Requirements for the moving half of a lantern door's hinge:

- It turns on an upright 1.8 mm wire pin, sprung against the bore with about 15 N so that the door stays where it is left.
- Two fixed hinge tubes on the body hold the pin, with 83 mm between them. This part stands on the lower one with the door's 1.1 N, and the upper one must keep the door from lifting off.
- It is fixed to the back of the door's side member, which is 0.5 mm nickel silver. Seen from the pin's axis, that member's back is 1 mm nearer the body, its edge is 2.2 mm away sideways, and its flat runs from 3.9 to 7.7 mm.
- The body's post is 2.05 mm behind the axis; keep at least 0.3 mm off it.
- The fixed tubes have tails on the post, ending 1 mm short of their ends. Pass them freely.
- 500 a year, without dies.

One long tube fills the space between the fixed ones. At 82.5 mm it leaves 0.5 mm of end play, so it carries the door below and stops it from lifting above, with no further part.

It is laser cut from 0.5 mm nickel silver and curled round a rod to a 2.1 mm bore, which gives the pin 0.3 mm of play. The curl's outside is 1.55 mm from the axis, so it clears the door's edge by 0.65 mm.

The tail runs straight off the curl. Its front face lies 1.05 mm behind the axis, which leaves 0.05 mm for solder at the door's back; its rear face is 0.5 mm off the post. It is 7 mm long and laps the flat by about 3 mm over nearly its whole length, some 250 mm² of solder.

At each end the tail is cut back 1 mm, to pass the tails on the post.

The part in OpenSCAD (millimetres):

```openscad
// Door knuckle.

$fn = 96;

T = 0.5;  // all sheet
RUNNING_R = 1.05;
// the tails lie behind the door, cut back to pass each other
CURL_ANGLE = 300;
TAIL = 7;
TAIL_RELIEF = 1;
KNUCKLE_L = 26;
LOWER_KNUCKLE_Z = 32;
UPPER_KNUCKLE_Z = 141;
END_PLAY = 0.5;
DOOR_KNUCKLE_L = UPPER_KNUCKLE_Z - LOWER_KNUCKLE_Z - KNUCKLE_L - END_PLAY;

eps = 0.01;

function arc(r, from, to, steps) =
    [for (i = [0 : steps]) let (a = from + (to - from) * i / steps) r * [cos(a), sin(a)]];

// A strip along z, curled about the origin: its tail lies at +y and points to +x.
module curled(radius, angle, tail, relief, length) {
    steps = ceil($fn * angle / 360);

    difference() {
        linear_extrude(height = length, center = true)
            polygon(concat(
                arc(radius + T, 90, 90 + angle, steps),
                arc(radius, 90 + angle, 90, steps),
                [[tail, radius], [tail, radius + T]]
            ));

        // relief at both ends of the tail
        for (side = [0, 1])
            mirror([0, 0, side])
                translate([0, radius - eps, length / 2 - relief])
                    cube([tail + eps, T + 2 * eps, relief + eps]);
    }
}

curled(RUNNING_R, CURL_ANGLE, TAIL, TAIL_RELIEF, DOOR_KNUCKLE_L);
```
